- Job: the moving front half of a round floor robot's rim. It takes knocks and passes them to two switches behind it.
- Datum: robot's centre, floor at z 0, angles from the nose.
- Moves up to 4 mm back and up to 2.9 mm sideways. The fixed structure behind the wall reaches radius 154.5 at the nose and 156.2 at the sides.
- Its upper edge slides on a flat ledge at z 67.5, which ends at radius 154.5. The top panel beside it has radius 146 and its top at z 73.
- The fixed rear shell starts 1.5 mm behind the centre line. There it is curled in to 156.3 mm from the middle line, so that the bumper's ends pass outside it; from 19 mm behind the centre line it continues the rim at radius 162.5.
- A flat strip is screwed on from below at z 18, with four 2.2 mm screws at radius 162.25, at 25° and 65° each side.
- A dark window 1.2 mm thick lies flush in the face from z 33 to 59.5.
- Sensors look out behind it: 14–23° each side and 74.5–79.5° on the right, z 39–52; 14 mm each side of the nose, z 50–58.
- Hits: 3.15 kg at 0.3 m/s. Indoors.
- 100,000 a year.

A hit carries ½ × 3.15 × 0.3² = 0.14 J, many times a day, and this is also the robot's most exposed face. I mould it in PC-ABS with a 2.5 mm wall.

The wall's inner face is at radius 160 at the foot and 158.9 level with the ledge, so after 4 mm of travel it still clears the structure at 154.5. The top turns inward to a flat rim, and a lip goes down from it to z 67.8, just over the ledge it slides on.

A ridge round the foot, out to radius 164.5, meets furniture first. It also thickens the foot to 4.5 mm, which leaves room for the strip's screw holes in its middle.

The window's recess is 1.2 deep and leaves 1.3 of wall behind it. Recess and sensor openings all draw straight ahead, so one slide forms them. The right-hand opening runs out through the curved wall, and a small rib backs its thin front edge. Both ends are bevelled inside, where the mould's halves shut on each other.

CAD program (build123d, mm):

```python
"""Bumper. The nose is toward -x and the robot's right side toward +y; angles here count from +x, the tail."""

import math
from build123d import *

WALL, THIN, DRAFT = 2.5, 2.0, 0.6  # shell wall, wall of small housings, draft in degrees
SLOPE = math.tan(math.radians(DRAFT))
SHUT = 3  # degrees of lean where the halves of a mould shut on each other
SHUT_SLOPE = math.tan(math.radians(SHUT))
COVE = 1
SMALL_PILOT = 1.7
BODY_R = 162.5
SKIRT_Z = 18
LEDGE_Z = 67.5
TOP_Z = 73
RIM_IN_R, RIM_OUT_R, BEVEL_R = 153, 157.5, 162  # flat of the rim, foot of its bevel
BUMPER_END_X = -2.3
BUMPER_TOP_END_X = -10
BUMPER_WALL = 2.5
WINDOW_Z0, WINDOW_Z1, WINDOW_END_X, WINDOW_T = 33, 59.5, -18.5, 1.2
RIDGE_R, RIDGE_Z, RIDGE_END_X = 164.5, 26, -18
STRIP_SCREW_R = 162.25
STRIP_SCREW_ANGLES = (115, 155, 205, 245)
EYE_Z = 43
EYE_SPANS, EYE_LIP = [(166, 157), (203, 194), (105.5, 100.5)], 1.1  # bearings between which the bumper is open for them; least wall beside the last
DOCK_WINDOW = (-14, 14, 50, 58)


def polar(r, angle, origin=(0, 0)):
    return origin[0] + r * math.cos(math.radians(angle)), origin[1] + r * math.sin(math.radians(angle))


def rect(x0, x1, y0, y1, r=0):
    with BuildSketch() as s:
        with Locations(((x0 + x1) / 2, (y0 + y1) / 2)):
            RectangleRounded(abs(x1 - x0), abs(y1 - y0), r) if r else Rectangle(abs(x1 - x0), abs(y1 - y0))
    return s.sketch


def poly(*points):
    turn = sum(a[0] * b[1] - b[0] * a[1] for a, b in zip(points, points[1:] + points[:1]))
    with BuildSketch() as s:
        Polygon(*(points if turn > 0 else points[::-1]), align=None)
    return s.sketch


def hull(circles, inset=0):
    """The outline of a band laid round circles (centre, radius)."""
    circles = [(c, r - inset) for c, r in circles]
    reach = lambda c, a: polar(c[1], a, c[0])[0] * math.cos(math.radians(a)) + polar(c[1], a, c[0])[1] * math.sin(math.radians(a))
    outer = [max(circles, key=lambda c: reach(c, a + 0.5)) for a in range(360)]
    ring = [c for c, before in zip(outer, outer[-1:] + outer) if c != before]
    sides = [math.degrees(math.atan2(b[0][1] - a[0][1], b[0][0] - a[0][0]) - math.acos((a[1] - b[1]) / math.dist(a[0], b[0]))) for a, b in zip(ring, ring[1:] + ring[:1])]
    with BuildSketch() as s:
        with BuildLine():
            for (c, r), (c2, r2), a0, a1 in zip(ring, ring[1:] + ring[:1], sides[-1:] + sides, sides):
                ThreePointArc(polar(r, a0, c), polar(r, a0 + (a1 - a0) % 360 / 2, c), polar(r, a1, c))
                Line(polar(r, a1, c), polar(r2, a1, c2))
        make_face()
    return s.sketch


def slab(outline, z0, z1, lean=DRAFT, on=Plane.XY):
    """An outline at height z0 of a plane, extruded to z1; its sides lean in toward z1."""
    solid = Solid.extrude(outline.face().moved(Pos(0, 0, z0)), (0, 0, z1 - z0))
    if lean:
        sides = [f for f in solid.faces() if abs(f.normal_at().Z) < 0.5]
        solid = solid.draft(sides, Plane((0, 0, z0), z_dir=(0, 0, z1 - z0)), lean)
    return solid.moved(on.location)


def plate(outline, z0, z1, on=Plane.XY):
    return slab(outline, z0, z1, 0, on)


def turned(*profile, at=(0, 0), start=0, arc=360, on=Plane.XY):
    """A profile of (radius, height) revolved about an upright axis."""
    return Solid.revolve(poly(*profile).face().moved(Plane.XZ.location), arc, Axis.Z).moved(on.location * Pos(*at, 0) * Rot(0, 0, start))


def pilot(at, d, z0, z1, on=Plane.XY, slope=0):
    """A blind hole from z0 to z1 with a lead-in."""
    way = math.copysign(1, z1 - z0)
    return turned((0, z0), (d / 2 + 0.35, z0), (d / 2, z0 + 0.35 * way), (d / 2 - slope * abs(z1 - z0), z1), (0, z1), at=at, on=on)


def screw_hole(at, d, z0, z1, on=Plane.XY):
    return pilot(at, d, z0, z1, on, SLOPE)


def common(first, *others):
    with BuildPart() as p:
        add(first)
        for other in others:
            add(other, mode=Mode.INTERSECT)
    return p.part


def fuse(*solids):
    add(list(solids))


def cut(*solids):
    add(list(solids), mode=Mode.SUBTRACT)


SIDE = Plane.XZ  # sketches in (x, z); its heights run toward -y
END = Plane.YZ  # sketches in (y, z); its heights run toward +x


def wall_r(z):
    """Outer radius of the drafted side wall."""
    return BODY_R + (BEVEL_R - BODY_R) * (z - SKIRT_Z) / (LEDGE_Z - SKIRT_Z)


STRIP_SCREWS = [polar(STRIP_SCREW_R, a) for a in STRIP_SCREW_ANGLES]


def window_zone(play):
    """All that lies ahead of the window's round ends."""
    high = WINDOW_Z1 - WINDOW_Z0
    middle = (WINDOW_END_X - high / 2 - 0.5, WINDOW_Z0 + high / 2)
    return plate(hull([(middle, high / 2 + 0.5 - play), ((-2 * BODY_R, middle[1]), 2 * high)]), -BODY_R - 20, BODY_R + 20, SIDE)


def window_band(play, out=0):
    """The dark window, or the recess for it. Its long edges are bevelled so that they draw straight ahead."""
    z0, z1, bevel = WINDOW_Z0 + play, WINDOW_Z1 - play, 0.1
    band = turned((wall_r(z0 + bevel * WINDOW_T) - WINDOW_T, z0 + bevel * WINDOW_T), (wall_r(z0) + out, z0 - bevel * out), (wall_r(z1) + out, z1 + bevel * out), (wall_r(z1 - bevel * WINDOW_T) - WINDOW_T, z1 - bevel * WINDOW_T))
    return common(band, window_zone(play))


def eye_openings():
    """Openings behind the window for the infrared eyes and the dock's receivers."""
    spans = [(polar(BODY_R - 2, a), polar(BODY_R - 2, b)) for a, b in EYE_SPANS]
    ends = [(0, 6), (0, 6), (6, 0)]  # the one at the side runs out through the wall and ends square
    eyes = [slab(rect(a[1], b[1] + out, EYE_Z - 4, EYE_Z + 9, 1.5), min(a[0], b[0]) - 8, max(a[0], b[0]) + on, on=END) for (a, b), (out, on) in zip(spans, ends)]
    return eyes + [slab(rect(*DOCK_WINDOW, 1.5), -BODY_R - 6, 8 - BODY_R, on=END)]


def bumper_ends():
    """All that lies behind the bumper."""
    return plate(poly((BUMPER_END_X, SKIRT_Z - 1), (BUMPER_END_X - 0.5, LEDGE_Z - 1), (BUMPER_END_X - 3, LEDGE_Z + 2.5), (BUMPER_TOP_END_X - 1, TOP_Z + 0.5), (RIDGE_R, TOP_Z + 0.5), (RIDGE_R, SKIRT_Z - 1)), -RIDGE_R, RIDGE_R, SIDE)


def behind_core():
    """All that lies behind the leaning back of the core, between the bumper's ends."""
    lean = (TOP_Z - SKIRT_Z + 1) * SHUT_SLOPE
    return plate(poly((BUMPER_END_X, SKIRT_Z - 1), (BUMPER_END_X - lean, TOP_Z), (RIDGE_R, TOP_Z), (RIDGE_R, SKIRT_Z - 1)), -RIDGE_R, RIDGE_R, SIDE)


def end_bevels():
    """The ends are bevelled on the inside, more toward the top, so that their inner edges lean with the core."""
    edge = (BUMPER_END_X, BODY_R - BUMPER_WALL + 0.4)
    corners = [polar(length, 30, edge) for length in (-12, 3)]
    return common(behind_core(), slab(poly(*corners, *[(x, -y) for x, y in corners[::-1]]), SKIRT_Z - 1, TOP_Z, -1.1))


def eye_lip():
    """A rib inside the wall keeps the front edge of the side eye's opening from running out to nothing."""
    y, foot = polar(BODY_R - 2, EYE_SPANS[-1][0])[1], EYE_Z - 5
    x = -math.sqrt((wall_r(foot) - BUMPER_WALL) ** 2 - y * y)
    return slab(rect(x - 6, x, y - EYE_LIP, y + 0.4), foot, TOP_Z - WALL, -DRAFT)


inner, foot, lean = BUMPER_WALL, LEDGE_Z + 0.3, (TOP_Z - LEDGE_Z) * SLOPE
with BuildPart() as p:
    add(turned((BODY_R - inner, SKIRT_Z), (BODY_R, SKIRT_Z), (BEVEL_R, LEDGE_Z), (RIM_OUT_R, TOP_Z), (RIM_IN_R, TOP_Z), (RIM_IN_R - lean, foot), (RIM_IN_R + THIN, foot),
               (RIM_IN_R + THIN + lean, TOP_Z - WALL), (RIM_OUT_R - 1, TOP_Z - WALL), (BEVEL_R - inner, LEDGE_Z - 0.8), start=90, arc=180))
    fillet(p.edges().filter_by(GeomType.CIRCLE).filter_by_position(Axis.Z, TOP_Z - WALL - 0.1, TOP_Z - WALL + 0.1).sort_by(SortBy.RADIUS)[0], COVE)  # under the rim
    ridge = turned((BODY_R - 1, SKIRT_Z), (RIDGE_R, SKIRT_Z), (RIDGE_R - 0.1, RIDGE_Z - 2.5), (RIDGE_R - 0.7, RIDGE_Z - 1), (BODY_R - 1, RIDGE_Z + 0.6), start=90, arc=180)
    add(common(ridge, plate(poly((RIDGE_END_X, SKIRT_Z), (RIDGE_END_X - 3, RIDGE_Z - 3), (RIDGE_END_X - 8, RIDGE_Z + 1), (-2 * BODY_R, RIDGE_Z + 1), (-2 * BODY_R, SKIRT_Z)), -RIDGE_R - 1, RIDGE_R + 1, SIDE)))
    fuse(common(eye_lip(), turned((0, SKIRT_Z), (BODY_R - 1, SKIRT_Z), (BEVEL_R - 1, LEDGE_Z), (RIM_OUT_R - 1, TOP_Z - 1), (0, TOP_Z - 1))))
    cut(bumper_ends(), end_bevels())
    cut(window_band(0, 1), *eye_openings())
    cut(*[screw_hole(at, SMALL_PILOT, SKIRT_Z, SKIRT_Z + 5.6) for at in STRIP_SCREWS])

result = p.part
```
